If the cable of a wearable harness snags, the pull of 100 N must end in the back panel's skin and not in the solder joints behind. This part is the fixed point to which a releasable cable tie, 3.6 mm wide and 1.2 mm thick, binds the cable. The cable runs across the panel here, 38 mm above its lower edge, and the tie sits 40 mm from the spine. Foam begins 45 mm above the edge. The skin is 1.5 mm of coated cloth, curved to 120 mm radius, and can be sewn through. The wearer's back lies close behind, so nothing hard may stand up. A collar bonded to the cable, 2 mm from the tie on the spine's side, keeps the cable from slipping through it. The tie is opened for every wash. Five are required a year.

A printed or metal eye would press on the back, so the anchor is a bridge of polyester tape that stays soft. It is 6 mm wide and 1 mm thick. A snag along the cable loads one leg: 100/(6 × 1) = 17 MPa, which polyester tape carries easily.

The tape lies along the cable and reaches 16 mm to each side of the tie. The outer 11 mm of each leg is a foot that is bar-tacked to the skin. Between the feet the tape rises just 1.2 mm, the thickness of the tie, so the tie threads through with no height wasted. At 6 mm wide the tape also stays 4 mm clear of the foam. It is cut straight from the roll.

CAD program (FreeCAD, mm):

```python
"""Loom anchor; the loom is the harness's cable.

The origin lies at the tie's middle, 40 mm from the spine, 38 mm above the panel's lower edge and 0.5 mm off the skin.
x runs along the cable away from the spine, y toward the wearer and z up.
"""

import math

import FreeCAD as App
import Part
from FreeCAD import Vector

CLOTH_T = 1
SKIN_T = 1.5
WRAP_AROUND_R = 120
ANCHOR_W, ANCHOR_LEG, ANCHOR_NECK = 6, 16, 5  # the loom's strain relief: a bridge of tape, bar-tacked to the skin at both ends
LOOM_TIE_W = 3.6
LOOM_TIE_T = 1.2
GUIDE_R = 1.5


def reeved(bars, offset):
    """The edges of a strap round bars (x, y, radius), offset to the right: positive radii turn left, and the two ends have radius 0."""
    headings = []
    for (x0, y0, r0), (x1, y1, r1) in zip(bars, bars[1:]):
        span = math.hypot(x1 - x0, y1 - y0)
        headings.append(math.atan2(y1 - y0, x1 - x0) - math.asin((r1 - r0) / span))

    def touch(bar, heading):
        x, y, r = bar
        return Vector(x + (r + offset) * math.sin(heading), y - (r + offset) * math.cos(heading), 0)

    edges = [Part.LineSegment(touch(bars[0], headings[0]), touch(bars[1], headings[0])).toShape()]
    for before, after, bar, following in zip(headings, headings[1:], bars[1:], bars[2:]):
        a, mid, b = (touch(bar, heading) for heading in (before, (before + after) / 2, after))
        edges.append(Part.Arc(a, mid, b).toShape())
        edges.append(Part.LineSegment(b, touch(following, after)).toShape())
    return edges


def strip(course, near, far):
    """The section of a layer that lies from near to far on the right of a course."""
    near_edges, far_edges = reeved(course, near), reeved(course, far)
    start = Part.makeLine(near_edges[0].Vertexes[0].Point, far_edges[0].Vertexes[0].Point)
    end = Part.makeLine(far_edges[-1].Vertexes[-1].Point, near_edges[-1].Vertexes[-1].Point)
    return Part.Face(Part.Wire([start] + far_edges + [end] + near_edges[::-1]))


SIDES = (1, -1)  # right, left
ANCHOR_DEPTH = -(SKIN_T + CLOTH_T) / 2


def anchor_foot(run, radius=0):
    """A bar that holds the anchor's tape down on the skin, so far along the loom from the bridge's middle."""
    turn = run / WRAP_AROUND_R  # the panel wraps round the ribs
    tape_r = WRAP_AROUND_R + ANCHOR_DEPTH
    return (tape_r - radius) * math.sin(turn), tape_r - (tape_r - radius) * math.cos(turn), radius


LOOM_ANCHOR = [
    anchor_foot(-ANCHOR_LEG),
    anchor_foot(-ANCHOR_NECK, GUIDE_R),
    *[(side * LOOM_TIE_W / 2, LOOM_TIE_T - GUIDE_R, -GUIDE_R) for side in SIDES[::-1]],
    anchor_foot(ANCHOR_NECK, GUIDE_R),
    anchor_foot(ANCHOR_LEG),
]
course = LOOM_ANCHOR
width = ANCHOR_W
near = -CLOTH_T / 2
far = CLOTH_T / 2

section = strip(course, near, far)
webbing = section.translated(Vector(0, 0, -width / 2)).extrude(Vector(0, 0, width))

result = webbing
Part.show(result)
```
